The button of a guitar tuner should turn with a smooth, even drag. This washer provides the surface it rubs on. Heights are taken from the top of the tuner's zinc neck.

- Below: the flat neck top, 6.6 mm across, with a 4.5 mm bore.
- Through it: a 4.47 mm steel stem, whose flats begin 1.1 mm up.
- Above: a bowed steel spring washer, 6.5 mm across, which turns with the stem and must sit wholly on those flats.
- Room: up to 2 mm high. The rim is in plain view.
- Load: 14 N with the string slack, 100 N for years with it tuned.
- Greased once; sweat and polish reach it.
- Yearly need: 300,000.

An even drag without stick and slip, next to sweat, points to acetal: it slides well on steel, does not corrode and can be moulded ready to use. The full 100 N on its 15.8 mm² upper face is 6.3 MPa, and over so small a height acetal creeps little at that.

The washer is 1.6 mm high. It must be more than 1.1 mm, or the spring washer would sit partly on the round stem; 1.6 mm puts it 0.5 mm past the start of the flats. The 4.7 mm bore turns freely on the stem.

The rim tapers from 6.6 mm, flush with the neck, to 6.5 mm at the spring washer. The slight taper also frees it from the mould, which parts on the lower face. The gate is on the rim, so both rubbing faces stay flat.

The part in FreeCAD (millimetres):

```python
"""Friction washer."""

import FreeCAD as App
import Part
from FreeCAD import Vector

NECK_R = 3.3
WASHER_D = 6.5
WASHER_BORE = 4.7
FRICTION_H = 1.6

body = Part.makeCone(NECK_R, WASHER_D / 2, FRICTION_H)
bore = Part.makeCylinder(WASHER_BORE / 2, FRICTION_H + 2, Vector(0, 0, -1))

result = body.cut(bore)
Part.show(result)
```
